Each side of a robot turret has an electronics bay, and this is its removable bottom, wanted 400 times a year for use on either side. Measured from the turning axis (x forward, y outward), it lies on a floor plate of 98 mm radius, which along the frame reaches out to y 53 from end to end, with M4 threads at x -10 and 34, y 81; it carries two finned cases with M3 ears at x -6.5 and 82.5, y 64 and 98, and three M3 pillars at (124, 88), (100, 112) and (-88, 58). A frame at y 50 and a sheet shell with inside corners at (130, 90), (102, 118), (-27.5, 118) and (-100, 57) enclose it from x -100 to 130. The load is under 1 kg, and cooling air must enter from below.

It is a flat plate with many openings, so I cut it by laser from 5052 sheet, then drill and tap the small holes. All holes go through. Turned over, the same piece fits the other side, and one drawing covers all 400.

The load hardly matters; the threads set the thickness. At 5 mm the M3 screws of the cases hold directly in the plate, with no nuts underneath to catch when the tray slides out.

The outline follows frame and shell with a 1 mm gap. The two M4 holes and the three pillar holes have clearance. The pillars stand outside the floor plate, so their screw heads have room below.

For air there are three slots of 6 x 30 mm near the front, one more beside them, and an opening 80 mm long in the outer edge, next to the outer case. They lie almost wholly outside the floor plate, which would otherwise cover them.

The model, in CadQuery:

```python
"""Tray. Bottom of a side bay; air comes in by its slots and rises along the cases' fins.
It slides out with all that it carries once the shell is off and its two M4 screws are out"""

import math
import cadquery as cq

CLEARANCE = {3: 3.4, 4: 4.5, 5: 5.5, 6: 6.6}
TURRET_FRONT, TURRET_SIDE, TURRET_BEVEL, TURRET_CORNER = 130, 118, 28, 3
TURRET_WAIST = -27.5
TURRET_REAR, TURRET_TAPER = -100, 40
REAR_SIDE = TURRET_SIDE - (TURRET_WAIST - TURRET_REAR) * math.tan(math.radians(TURRET_TAPER))
TURRET_PLAN = [(TURRET_FRONT, TURRET_SIDE - TURRET_BEVEL), (TURRET_FRONT - TURRET_BEVEL, TURRET_SIDE), (TURRET_WAIST, TURRET_SIDE), (TURRET_REAR, REAR_SIDE)]
CHEEK_IN = 40
CHEEK_T = 10
CHEEK_OUT = CHEEK_IN + CHEEK_T
SHELF_GAP = 1
TRAY_T, TRAY_SCREWS = 5, [(-10, 81), (34, 81)]
PILLARS = [(124, 88), (100, 112), (-88, 58)]  # screwed from below, at the bay's two front corners and at its rear, the last
VENT_W, VENT_L, VENT_PITCH, VENTS_AT, MIDDLE_VENT, EDGE_VENT = 6, 30, 10, (104, 77), (68, 81), ((38, 117), 80, 12)
DRIVER_PITCH = 89
DRIVERS = [(38, -98), (38, 98), (38, -64)]  # finned cases; those with y below 0 lie on the other side, and their holes, mirrored, are the tray's threads
CHOPPER_AT = (38, 64)
DRIVER_HOLES = [(x + way * DRIVER_PITCH / 2, y) for x, y in (*DRIVERS, CHOPPER_AT) for way in (-1, 1)]
TRAY_THREADS = [(x, -y) for x, y in DRIVER_HOLES if y < 0]


def bay_plate(thickness):
    return (
        cq.Workplane("XY")
        .polyline([(TURRET_FRONT, CHEEK_OUT), *TURRET_PLAN, (TURRET_REAR, CHEEK_OUT)])
        .close()
        .offset2D(-SHELF_GAP)
        .extrude(thickness)
        .edges("|Z")
        .fillet(TURRET_CORNER / 2)
    )


vents = (
    cq.Workplane("XY")
    .center(*VENTS_AT)
    .rarray(VENT_PITCH, 1, 3, 1)
    .slot2D(VENT_L, VENT_W, 90)
    .extrude(TRAY_T)
)
middle_vent = cq.Workplane("XY").center(*MIDDLE_VENT).slot2D(VENT_L, VENT_W).extrude(TRAY_T)
edge_vent = (
    cq.Workplane("XY")
    .center(*EDGE_VENT[0])
    .rect(*EDGE_VENT[1:])
    .extrude(TRAY_T)
    .edges("|Z")
    .fillet(VENT_W / 2)
)

tray = (
    bay_plate(TRAY_T)
    .cut(vents)
    .cut(middle_vent)
    .cut(edge_vent)
    .faces(">Z")
    .workplane(origin=(0, 0, 0))
    .pushPoints(TRAY_SCREWS)
    .hole(CLEARANCE[4])
    .pushPoints(PILLARS)
    .hole(CLEARANCE[3])
    .pushPoints(TRAY_THREADS)
    .hole(3)
)

result = tray
```
